Please close the open end of a pivot hub on a robot's elbow. The hub swings on a shaft that doesn't turn with it.

From the hub's end face as datum: the bore is 100 mm and a bearing ring sits 6 mm down in it, already held, so leave it alone. The shaft's head, 74 mm across, stands 2 mm proud of the face and must never rub. The face is 151 mm across and has six M8 threads, 22 deep, on a circle of 132.

The closure keeps grease in, and dust and wash water out, in a bottling hall. It carries no bearing load, but it hangs at the end of a moving arm. 200 a year.

With no load to carry, the cap only has to centre itself, seal on its face, with sealant that isn't drawn, and clear the shaft's head.

A spigot of 99.8 mm enters the bore by 4 mm, which leaves 2 mm to the bearing ring. Inside, a recess of 86 mm diameter reaches 5 mm above the hub's face. The shaft's head therefore has 3 mm over it and 6 mm round it, and the cap can swing about it freely.

The rim is 150 mm across, just inside the hub's edge, and 10 mm thick under the six screws; the middle is left 5 mm thick. Aluminium 6061-T6 keeps weight off the arm. All but the screw holes is round, so the cap is turned from bar and then drilled. Paint protects it from wash water.

The model, in FreeCAD:

```python
"""Hub cap."""

import math

import FreeCAD as App
import Part
from FreeCAD import Vector

CLEARANCE = {3: 3.4, 4: 4.5, 5: 5.5, 6: 6.6, 8: 9, 10: 11, 12: 13.5, 16: 17.5, 20: 22}


def circle_of(count, pcd, z=0):
    angles = [2 * math.pi * k / count for k in range(count)]
    return [Vector(pcd / 2 * math.cos(a), pcd / 2 * math.sin(a), z) for a in angles]


def cleared(places, thread, depth):
    return [Part.makeCylinder(CLEARANCE[thread] / 2, depth, at, Vector(0, 0, -1)) for at in places]


def chamfered(profile):
    """Corners (r, z) or (r, z, chamfer) as plain points."""
    points = []
    for before, corner, after in zip(profile[-1:] + profile, profile, profile[1:] + profile[:1]):
        here = Vector(corner[0], 0, corner[1])
        if len(corner) > 2:
            for p in (before, after):
                step = Vector(p[0], 0, p[1]) - here
                step.normalize()
                points.append(here + step * corner[2])
        else:
            points.append(here)
    return points


def half_section(profile):
    points = chamfered(profile)
    return Part.Face(Part.makePolygon(points + points[:1]))


HUB_CAP_SCREWS = circle_of(6, 132, 10)
HUB_CAP_PROFILE = [(43, -4), (49.9, -4, 0.5), (49.9, 0), (75, 0, 0.5), (75, 10, 1), (0, 10), (0, 5), (43, 5)]
HUB_CAP_CUTS = cleared(HUB_CAP_SCREWS, 8, 10)

piece = half_section(HUB_CAP_PROFILE).revolve(Vector(0, 0, 0), Vector(0, 0, 1), 360)

result = piece.cut(HUB_CAP_CUTS)
Part.show(result)
```
